A pocket pipe cutter needs a latch that holds its two sprung grips together. It hinges on the lower grip and passes over the upper one. Sizes in mm from the hinge axis, x towards the tail, y up, tool shut.

- Hinge: a 1.9 hole through each wall of the lower grip, which is 18.2 wide outside and 13.0 inside there.
- Upper grip: 17.7 wide, with a cross groove that seats a 1.6 round section centred at (1, 38.6).
- The springs pull on the latch with about 2 N.
- A thumb must swing it off, and it must turn 170° out of the way.
- It is fitted last, from outside, to the finished tool, and stays on it.
- Rain, grit and sweat.
- One per tool, 100,000 a year.

One bent wire does the whole job: two ends as hinge, two sides, and an arch over the upper grip. It is 1.6 mm thick, as the groove asks, and turns freely in the 1.9 mm holes.

The sides stand 20 mm apart inside. That clears the lower grip by 0.9 mm and the upper by 1.1 mm on each side. The ends turn inwards and stop 12 mm apart, so they reach 0.5 mm past the inner walls and cannot slip out by themselves.

To fit it, each end is spread by about 3.1 mm to pass the outer wall. The sides, each 39 mm long, and the arch bend together, which stresses the wire to about 700 MPa. Spring steel returns from this; soft wire would stay spread. The centre-line bend radii are 2.4 mm at the ends, 6 mm at the knees and 8 mm at the arch, all easy on a wire bender. Nickel plating protects it from rain and sweat.

The part in OpenSCAD (millimetres):

```openscad
// Lock loop. The origin is the tool's main pivot; the hinge axis runs along z through LOOP_EYE.

$fn = 96;

LOOP_EYE = [124, -1.5];
LOOP_WIRE = 1.6;
LOOP_HALF = 10.8;
LOOP_END = 6;
LOOP_KNEE = [121, 11];
LOOP_TOP = [125, 37.1];
LOOP_BENDS = [2.4, 6, 8]; // at the ends, the knees and the arch

function point(c) = [c[0], c[1], c[2]];
function unit(v) = v / norm(v);

// [point, tangent] pairs along the arc that rounds a corner
function bend(before, corner, after, radius) =
    let (
        u = unit(before - corner),
        v = unit(after - corner),
        half = acos(u * v) / 2,
        setback = radius / tan(half),
        bend_start = corner + u * setback,
        inward = unit(v - (u * v) * u),
        turn = 180 - 2 * half,
        steps = ceil(turn / 360 * $fn)
    )
    [for (i = [0 : steps])
        let (a = turn * i / steps)
        [
            bend_start - radius * sin(a) * u + radius * (1 - cos(a)) * inward,
            inward * sin(a) - u * cos(a)
        ]
    ];

function path(corners) =
    let (
        points = [for (c = corners) point(c)],
        last = len(points) - 1
    )
    [
        [points[0], unit(points[1] - points[0])],
        for (i = [1 : last - 1])
            each bend(points[i - 1], points[i], points[i + 1], corners[i][3]),
        [points[last], unit(points[last] - points[last - 1])]
    ];

// Normals carried along the path without twist
function normals(line, n, i = 0) =
    i == len(line) - 1 ? [n] :
    let (
        t = line[i][1],
        t_next = line[i + 1][1],
        n_next = n - (n * t_next) / (1 + t * t_next) * (t + t_next)
    )
    concat([n], normals(line, n_next, i + 1));

function loop_corners() =
    let (side = [
        [each LOOP_EYE, LOOP_END, 0],
        [each LOOP_EYE, LOOP_HALF, LOOP_BENDS[0]],
        [each LOOP_KNEE, LOOP_HALF, LOOP_BENDS[1]],
        [each LOOP_TOP, LOOP_HALF, LOOP_BENDS[2]]
    ])
    [
        each side,
        for (i = [len(side) - 1 : -1 : 0])
            let (c = side[i])
            [c[0], c[1], -c[2], c[3]]
    ];

// Round wire along a path that starts in the z direction
module wire(line, d) {
    sides = $fn;
    rings = len(line);
    across = normals(line, [1, 0, 0]);

    points = [
        for (i = [0 : rings - 1])
            let (n = across[i], b = cross(line[i][1], n))
            for (j = [0 : sides - 1])
                let (a = 360 * j / sides)
                line[i][0] + d / 2 * (cos(a) * n + sin(a) * b)
    ];
    faces = [
        [for (j = [0 : sides - 1]) j],
        for (i = [0 : rings - 2], j = [0 : sides - 1])
            let (k = (j + 1) % sides)
            [i * sides + j, (i + 1) * sides + j, (i + 1) * sides + k, i * sides + k],
        [for (j = [sides - 1 : -1 : 0]) (rings - 1) * sides + j]
    ];
    polyhedron(points = points, faces = faces, convexity = 6);
}

module loop() {
    line = path(loop_corners());
    wire(line, LOOP_WIRE);
}

loop();
```
